- Job: backbone of a 1/16 scale off-road buggy. Every other group stands on it.
- Datum: x rearward from the front axle, y from the centre plane, z from the ground. Rear axle at x = 180.
- Parts on the level floor, z = 15, have 1.7 mm holes for 2 mm thread-forming screws at (x, ±y): (36.5, 14.6), (47, 19.1), (52, 13.9), (82, 27.9), (97, 30.9), (113, 30.9), (123, 6.5).
- Side guards' outer line: (43, 21.7), (60, 27.6), (100, 35.5), (124, 34.3).
- Front block: underside rises forward at 22°; screws at x = −7.1, y = ±3.5, z = 19.9.
- Gearbox and rear pivots: underside falls rearward at 6°; screws at y = ±3.6, x = 168.9 (z = 18.2) and x = 192.8 (z = 15.7).
- Load: 120 N, spread between the axles.
- At least 10 mm above the ground, sliding over grit.
- 20,000 a year.

The neighbours sit on three planes, so one bent sheet can carry them all. I choose 1.9 mm aluminium 6061-T6, which leaves 15 − 1.9 = 13.1 mm of clearance.

The most highly stressed section is at the screws at x = 36.5. The moment there is 0.667 × 36.5 × 143.5 / 2 = 1,746 Nmm. With two 4.5 mm countersinks taken out, 29.8 mm of width is left, so the stress is 97 MPa against a yield of about 240 MPa.

The sheet is pierced, countersunk and blanked flat, then bent three times: up to the nose, up a 22° ramp at x = 152, and over into the tail. Inside radii are 5 mm, over twice the thickness, and the nearest hole is about 7 mm from a bend line.

The edge follows the guards, then narrows to a 40 mm neck. All 20 holes are countersunk from below, so no screw head catches on the ground.

The part in CadQuery (millimetres):

```python
"""Chassis."""

import cadquery as cq

WHEELBASE, TYRE_R, KICK_UP, ANTI_SQUAT = 180, 28, 22, 6
SIDES = (1, -1)
CLEAR = 2.2
X = cq.Vector(1, 0, 0)
Y = cq.Vector(0, 1, 0)
DOWN = cq.Vector(0, 0, -1)
KING = cq.Vector(11.5, 67.5, 6)  # king pin axis at axle height
NOSE = cq.Location((0, 0, TYRE_R), (0, 1, 0), KICK_UP) * cq.Location((-KING.x, 0, -KING.z))
NOSE_TOP = -4.2
NOSE_SCREW = (8, 3.5)
DECK, DECK_T = 12.3, 2  # bulkhead
BRACE_SCREW = cq.Vector(42.5, 14.6, DECK + DECK_T)
SERVO = cq.Vector(44, 5.3, 30)
SERVO_SCREWS = 27.8
TAIL = cq.Location((WHEELBASE, 0, TYRE_R), (0, 1, 0), ANTI_SQUAT)
TAIL_TOP = -10.9
BAR_MID = 2
BAR_SCREW = (12, 3.6)
PLATE_T, FLOOR, BEND_R, JOGGLE, JOGGLE_X, NECK_Y, TAIL_Y = 1.9, 15, 5, 22, 152, 20, 12
EDGE = [(14, 11), (24, 15), (60, 27.6), (100, 35.5), (128, 34.1)]
GUARD_SCREWS = (47, 82, 97, 113)
SERVO_MOUNT, BRACE_FOOT, ARCH_FOOT = (SERVO.x + 8, SERVO_SCREWS / 2), (36.5, BRACE_SCREW.y), (123, 6.5)


def spot(frame, at=(0, 0, 0)):
    return cq.Vector(*(frame * cq.Location(cq.Vector(at))).toTuple()[0])


def way(frame, along):
    return spot(frame, along) - spot(frame)


def both_sides(half):
    """An outline from its half at y >= 0."""
    return [(x, -y, *r) for x, y, *r in half if y] + half[::-1]


def edge_y(x):
    (x0, y0), (x1, y1) = next(pair for pair in zip(EDGE, EDGE[1:]) if x <= pair[1][0])
    return y0 + (y1 - y0) * (x - x0) / (x1 - x0)


def outline(points):
    """A polygon; a third number at a point is its radius."""
    sketch = cq.Sketch().polygon([p[:2] for p in points + points[:1]])
    for x, y, *r in points:
        if r and r[0]:
            corner = cq.selectors.NearestToPointSelector((x, y, 0))
            sketch = sketch.reset().vertices(corner).fillet(r[0])
    return sketch.reset()


def meet(a, b):
    """The point where two lines in the XZ plane cross."""
    (p, along), (q, other) = a, b
    return p + along * ((q - p).cross(other).dot(Y) / along.cross(other).dot(Y))


def chassis_line():
    """The top face of the plate seen from the side: nose, floor, joggle and tail."""
    nose, floor = (spot(NOSE, (4.2, 0, NOSE_TOP)), way(NOSE, X)), (cq.Vector(0, 0, FLOOR), X)
    ramp = (cq.Vector(JOGGLE_X, 0, FLOOR), way(cq.Location((0, 0, 0), (0, 1, 0), -JOGGLE), X))
    tail = (spot(TAIL, (19, 0, TAIL_TOP)), way(TAIL, X))
    return [nose[0], meet(nose, floor), ramp[0], meet(ramp, tail), tail[0]]


CHASSIS_PLAN = both_sides([(-25, EDGE[0][1]), (*EDGE[0], 4), *[(*p, 20) for p in EDGE[1:-1]], (*EDGE[-1], 6), (146, NECK_Y, 8), (172, NECK_Y, 6), (184, TAIL_Y, 6), (210, TAIL_Y)])
GUARD_SPOTS = [(x, edge_y(x) - 4) for x in GUARD_SCREWS]
BAR_SPOTS = [(BAR_MID + end * BAR_SCREW[0], BAR_SCREW[1]) for end in SIDES]
FLOOR_SPOTS = GUARD_SPOTS + [SERVO_MOUNT, BRACE_FOOT, ARCH_FOOT]
SINK_D = 4.5


def countersink(body, frame, top, spots):
    """Screw holes on both sides, sunk from under the plate."""
    under = cq.Plane(origin=spot(frame, (0, 0, top - PLATE_T)), xDir=way(frame, X), normal=way(frame, DOWN))
    return (
        body.copyWorkplane(cq.Workplane(under))
        .pushPoints([(x, s * y) for s in SIDES for x, y in spots])
        .cskHole(CLEAR, SINK_D, 90, depth=3)
    )


line = chassis_line()
ups = [(b - a).normalized().cross(Y) for a, b in zip(line, line[1:])]
under = [p - (a + b) * (PLATE_T / (1 + a.dot(b))) for p, a, b in zip(line, ups[:1] + ups, ups + ups[-1:])]
radii = [0, BEND_R, BEND_R, BEND_R + PLATE_T, 0]
side = [(p.x, p.z, r) for p, r in zip(line, radii)] + [(p.x, p.z, r and 2 * BEND_R + PLATE_T - r) for p, r in zip(under, radii)][::-1]

plan = cq.Workplane("XY").placeSketch(outline(CHASSIS_PLAN)).extrude(40)
part = cq.Workplane("XZ", origin=(0, 40, 0)).placeSketch(outline(side)).extrude(80).intersect(plan)
part = countersink(part, cq.Location((0, 0, 0)), FLOOR, FLOOR_SPOTS)
part = countersink(part, NOSE, NOSE_TOP, [NOSE_SCREW])
part = countersink(part, TAIL, TAIL_TOP, BAR_SPOTS)

result = part
```
